- Inner frame of a compact's lid: surrounds the mirror and carries the lid's half of the hinge.
- Datum: lid rim plane, above the hinge axis; z into the lid, y toward the hinge. Axis at z −3.4.
- Lid, ABS: room inside a 1.5 mm wall of a heart 64.8 × 59.0 mm, straight at y −51.6, floor at z 5.5. Keys 7 × 1 mm at x ±15.8, y −0.6, end at z 1.5. Rim notches there, 8.2 wide, 1.5 high.
- Glass: 50.6 × 43.9 mm, z 4.3 to 5.4.
- Base: slots 8.1 wide at x ±15.8. Its top rises from z 0 at y −26 to z 3 at y −49.
- Coiled pins, 1.05–1.15 mm free, held fast in the base. Friction must exceed the lid's 2.7 N mm.
- Stop: at 145° the base bears on the plane y 2.9, z −0.8 to 1.2, with 78 N per side.
- 100,000 a year; slides allowed.

Two jobs meet here: a neat surround for the glass and a hinge that takes 78 N a side at the stop. ABS welds to the lid, and injection moulding with slides for the pin bores gives both in one piece.

Each knuckle is 7.8 mm wide, 0.15 mm a side inside its slot, and 3.8 mm across. Its bore grips the pin at 1.02 mm over only 2.5 mm, then widens to 1.2 mm, so friction comes from a short, controlled length.

The arm's flat back is the stop. Its root is 2.7 mm thick: 78 × 3.6 / (7.8 × 2.7² / 6) = 30 MPa, against about 42 for ABS. A 0.8 mm fillet eases the corner, but this stays the weakest place and needs a test.

Slots behind the arms take the lid's keys with 0.1 mm a side to melt. The wall round the mirror ends in a thin edge 0.3 mm too long, which melts into the lid's floor. The face follows the base's rise, 0.2 mm clear.

The model, in CadQuery:

```python
"""Mirror frame."""

from math import asin, cos, pi, radians, sin, tan
import cadquery as cq

CASE = (-56, [(7, 26), (58, 35), (32, 39), (16, 76), (24, 80)], 0)
DISH = (-49.4, [(13.5, 34), (70, 13), (28, 55), (12.5, 66), (18, 85)], 4)
LID_H = 7
EDGE_R = 6.5
WALL, SEAM, BLEND = 1.5, 0.1, 0.3  # rim of the shells, gap round the inserts, edge radius
DRAFT, RIB_DRAFT = 1, 0.5  # degrees
PLATE, RIB = 1.1, 1  # walls of the inserts
RECESS = 0.2
TIP_Y = -51.6
RAMP_Y, CREST_Y, RAMP_H = -26, -49, 3  # the deck, which is the base's top, rises into the lid toward the tip
MELT, SHEAR = 0.3, 0.1  # welds are drawn as moulded: so much melts off an energy director, and off a shear joint's side
GATE_GAP = 0.6  # the frame is gated on its straight end, which keeps so far off the lid's wall
OPEN = 145
REACH = 3.4  # axis under the lid's rim
HINGE_X = 15.8
SLOT_W = 8.1
KNUCKLE_W, KNUCKLE_R = 7.8, 1.9
ARM_Y, LAND_Z, ARM_BACK = 2.9, -0.8, 115  # the arm's flat back is the lid's stop; where it ends, and meets the knuckle
ARM_FILLET = 0.8  # the arm's front carries the pull of the stop
ROOT_Y = (KNUCKLE_R - (REACH + RECESS) * sin(radians(OPEN))) / cos(radians(OPEN))  # root of the arm's front
PAD_H, PAD_Y = 2.8, -3  # each arm stands on a pad
TAB_H = 1.5  # the pad's tab seats in a notch in the lid's rim
KEY_Y, KEY_L = -0.6, 7  # a key in the lid is welded into each pad, places the frame and holds the arm
PIN_X = 9.5
KNUCKLE_D = 1.02
GRIP = 2.5
RELIEF_D = 1.2
FLOOR = LID_H - WALL
DISH_FACE = [(0, 0), (0.65, 3.4), (1.5, 4.4), (1.55, 5), (1.1, FLOOR + MELT)]  # inset and depth of the wall round the mirror
DISH_BACK = [(-1.1, 0.5), (-0.55, 3.4), (0.3, 4.4), (0.5, 5), (0.9, FLOOR + MELT)]  # its energy director keeps off the glass
HINGES = [(HINGE_X, 0), (-HINGE_X, 0)]


def slope(angle):
    return tan(radians(angle))


def about_axis(angle, radius):
    """A (y, z) point about the hinge axis, so many degrees back from straight up."""
    return radius * sin(radians(angle)), radius * cos(radians(angle)) - REACH


def heart(shape, inset=0, z=0):
    """A closed outline of tangent arcs, with a rounded notch between the lobes."""
    tip, arcs, cleft = shape
    notch_r = cleft + inset if cleft else BLEND
    x, y, way, before = 0, tip, 0, 0  # centre of the arc, heading, last radius
    right = []
    for i, (radius, turn) in enumerate(arcs):
        x += (before - radius) * sin(way)
        y -= (before - radius) * cos(way)
        r = radius - inset
        end = way + radians(turn)
        if i == len(arcs) - 1:
            end = pi + asin(x / (r + notch_r))  # where the notch's arc takes over
        for a in ((way + end) / 2, end):
            right.append((x + r * sin(a), y - r * cos(a)))
        way, before = end, radius
    notch = (0, y - (r + notch_r) * cos(way) - notch_r)

    right = right[1:]  # one arc runs across the tip
    left = [(-px, py) for px, py in reversed(right)]
    path = right + [notch] + left
    outline = (
        cq.Workplane("XY", origin=(0, 0, z))
        .moveTo(*left[-1])
        .threePointArc((0, tip + inset), right[0])
    )
    for middle, end in zip(path[1::2], path[2::2]):
        outline = outline.threePointArc(middle, end)
    return outline.close()


def dome(height, inset=0):
    """The outside of a shell, or with an inset the room in it."""
    return (
        heart(CASE, inset)
        .extrude(height - inset, taper=DRAFT)
        .faces(">Z")
        .edges()
        .fillet(EDGE_R - inset)
    )


def ramp(lift=0):
    """All that lies under the deck's top line, lifted."""
    return (
        cq.Workplane("YZ", origin=(-60, 0, 0))
        .moveTo(30, lift)
        .lineTo(RAMP_Y, lift)
        .tangentArcPoint(((RAMP_Y + CREST_Y) / 2, RAMP_H / 2 + lift), relative=False)
        .tangentArcPoint((CREST_Y, RAMP_H + lift), relative=False)
        .lineTo(-80, RAMP_H + lift)
        .lineTo(-80, -40)
        .lineTo(30, -40)
        .close()
        .extrude(120)
    )


def knuckle_bores():
    # Each pin goes in from the outside of its lobe, where the bore opens by a cone to a wider mouth
    step_x = HINGE_X - KNUCKLE_W / 2 + GRIP + BLEND
    return (
        cq.Workplane("XY", origin=(0, 0, -REACH))
        .polyline([
            (PIN_X, 0),
            (30, 0),
            (30, RELIEF_D / 2 + (30 - step_x) * slope(RIB_DRAFT)),
            (step_x, RELIEF_D / 2),
            (step_x - BLEND, KNUCKLE_D / 2),
            (PIN_X, KNUCKLE_D / 2),
        ])
        .close()
        .revolve(360, (0, 0, 0), (1, 0, 0))
        .mirror("YZ", union=True)
    )


def dish(steps):
    sections = [heart(DISH, inset, depth).val() for inset, depth in steps]
    return cq.Workplane(obj=cq.Solid.makeLoft(sections, True))


def arm():
    """Knuckle and arm from the side; the arm's front stands upright when the lid is open."""
    front, back = about_axis(90 - OPEN, KNUCKLE_R), about_axis(ARM_BACK, KNUCKLE_R)
    return (
        cq.Workplane("YZ", origin=(-30, 0, 0))
        .moveTo(*front)
        .lineTo(ROOT_Y, RECESS)
        .lineTo(ROOT_Y - 2 * ARM_FILLET, RECESS)
        .lineTo(ROOT_Y, PLATE)
        .lineTo(ARM_Y, RECESS)
        .lineTo(ARM_Y, LAND_Z)
        .lineTo(*back)
        .threePointArc(about_axis(180, KNUCKLE_R), front)
        .close()
        .extrude(60)
        .edges(cq.selectors.NearestToPointSelector((0, ROOT_Y, RECESS)))
        .fillet(ARM_FILLET)
    )


def blocks(width, height, length=8):
    """A drafted block behind each arm."""
    return (
        cq.Workplane("XY", origin=(0, PAD_Y + length / 2, 0))
        .pushPoints(HINGES)
        .rect(width, length)
        .extrude(height, taper=DRAFT)
    )


def keys(inset=0):
    """The lid's keys, or with an inset their slots, which are deeper to trap the melt."""
    return (
        cq.Workplane("XY", origin=(0, KEY_Y, TAB_H - 2 * inset))
        .pushPoints(HINGES)
        .rect(KEY_L, RIB - 2 * inset)
        .extrude(FLOOR, taper=-RIB_DRAFT)
    )


def touches(edge, body):
    """Whether the middle of an edge lies on a body."""
    middle = cq.Vertex.makeVertex(*edge.positionAt(0.5).toTuple())
    return middle.distance(body.val()) < 1e-3


knuckles = (
    cq.Workplane("XY", origin=(0, 0, RECESS))
    .pushPoints(HINGES)
    .rect(KNUCKLE_W, 8)
    .extrude(-LID_H, taper=RIB_DRAFT)
)
arms = arm().intersect(knuckles).cut(knuckle_bores())

# The plate, and behind each arm a pad with its tab and a slot for the lid's key
frame = (
    blocks(SLOT_W + 2 * WALL, PAD_H)
    .union(ramp(RECESS + PLATE))
    .intersect(dome(LID_H, WALL + SEAM))
    .union(blocks(SLOT_W - SEAM, TAB_H))
    .cut(cq.Workplane("XY", origin=(0, ARM_Y, 0)).box(80, 20, 20, centered=(True, False, True)))
)

# Wall round the mirror
deck = ramp(RECESS)
opening = dish(DISH_FACE)
frame = frame.union(dish(DISH_BACK)).cut(deck).cut(opening)
frame = frame.edges().filter(lambda e: touches(e, deck) and touches(e, opening)).fillet(BLEND)

# Straight end at the tip, which leans toward the hinge
end_y = TIP_Y + GATE_GAP
beyond_end = (
    cq.Workplane("YZ", origin=(-60, 0, 0))
    .polyline([
        (end_y - 10 * slope(DRAFT), -10),
        (end_y + 10 * slope(DRAFT), 10),
        (-80, 10),
        (-80, -10),
    ])
    .close()
    .extrude(120)
)
frame = frame.cut(beyond_end).union(arms).cut(keys(SHEAR))

result = frame
```
